- Link in a robot gripper's finger. It passes force from a driven lever to the carrier of the fingertip.
- Origin: axis of the lever's pin. y runs along the link, x away from the other jaw, in mm.
- Lever at (0, 0): 12 wide, 11 hub, on a pin 4 x 26. Its head must meet a stop at y = 8 when the finger is straight, and again at y = 8 after opening 25°.
- Spring, 6 across and 19 long as fitted: it presses on the lever's head at (4.5, 5.6) and needs a seat in the link.
- Carrier at (0, 82.6): 12 wide, 11 hub, same pin. It tilts as the finger wraps, and needs 12 free below its pin.
- Another bar passes 12 inside the carrier's pin.
- Load at that pin: 580 N along, 130 N across.
- 40 a year.

Both neighbours are 12 mm wide and turn on pins, so the link is a solid bar with a fork at each end. I mill it from 6061-T6, 16 x 27 mm in section; at 40 a year that needs no tooling of its own.

The fork slots are 12.4 mm wide, which leaves 0.2 mm on each side and cheeks of 7.3 mm. The lever's fork is 14 mm deep and ends 8 mm from the pin's axis, so its flat floor serves as the stop for both ends of the swing. The carrier's fork is 18 mm deep and ends 12 mm below the pin's axis, for the tilt.

The spring's bore, 6.5 mm wide, starts in the first fork's floor and ends 19 mm from the spring's seat on the lever. The pin holes are 0.03 mm undersize, so the pins stay put.

The inner face lies 7 mm from the pins and clears the other bar by 5 mm. At the lever's fork floor, 130 N × 74.6 mm bends the two cheeks by 16 MPa. Black anodising finishes it.

CAD program (CadQuery, mm):

```python
"""Long outer link."""

import math
import cadquery as cq

PIN_PRESS = 0.03
KNUCKLE_W = 12
OUTER_W = 27
LINK_PLAY = 0.2
PIVOT_D = 4
HUB_D = 11
OUTER_SIDES = (-7, 9)
KNEE_FORK, HEEL_FORK, WRAP, WRAP_STOP = 8, 12, 25, 7  # from each pin's axis to its fork's floor; how many degrees the lever swings, and the x of its corner that then meets the floor
KNEE_SPRING = 6
SPRING_LEN = 19
SPRING_AT = 4.5
link, knee = 100, (16, 19)

SPRING_SEAT = (KNEE_FORK - WRAP_STOP * math.sin(math.radians(WRAP))) / math.cos(math.radians(WRAP))


def fork(width, y0, y1):
    return cq.Workplane("XY", origin=(0, y0, 0)).box(40, y1 - y0, width + 2 * LINK_PLAY, centered=(True, False, True))


length, (inside, outside) = math.hypot(knee[0], link - knee[1]), OUTER_SIDES

result = (
    cq.Workplane("XY", origin=((inside + outside) / 2, length / 2, 0))
    .box(outside - inside, length + HUB_D + 1, OUTER_W)
    .edges("|Z")
    .fillet(4)
    .cut(fork(KNUCKLE_W, -HUB_D, KNEE_FORK))
    .cut(fork(KNUCKLE_W, length - HEEL_FORK, length + HUB_D))
    .copyWorkplane(cq.Workplane("XY", origin=(0, 0, OUTER_W / 2)))
    .pushPoints([(0, 0), (0, length)])
    .hole(PIVOT_D - PIN_PRESS)
    .copyWorkplane(cq.Workplane("XZ", origin=(SPRING_AT, KNEE_FORK, 0)))
    .circle((KNEE_SPRING + 0.5) / 2)
    .cutBlind(-(SPRING_SEAT + SPRING_LEN - KNEE_FORK))
)
```
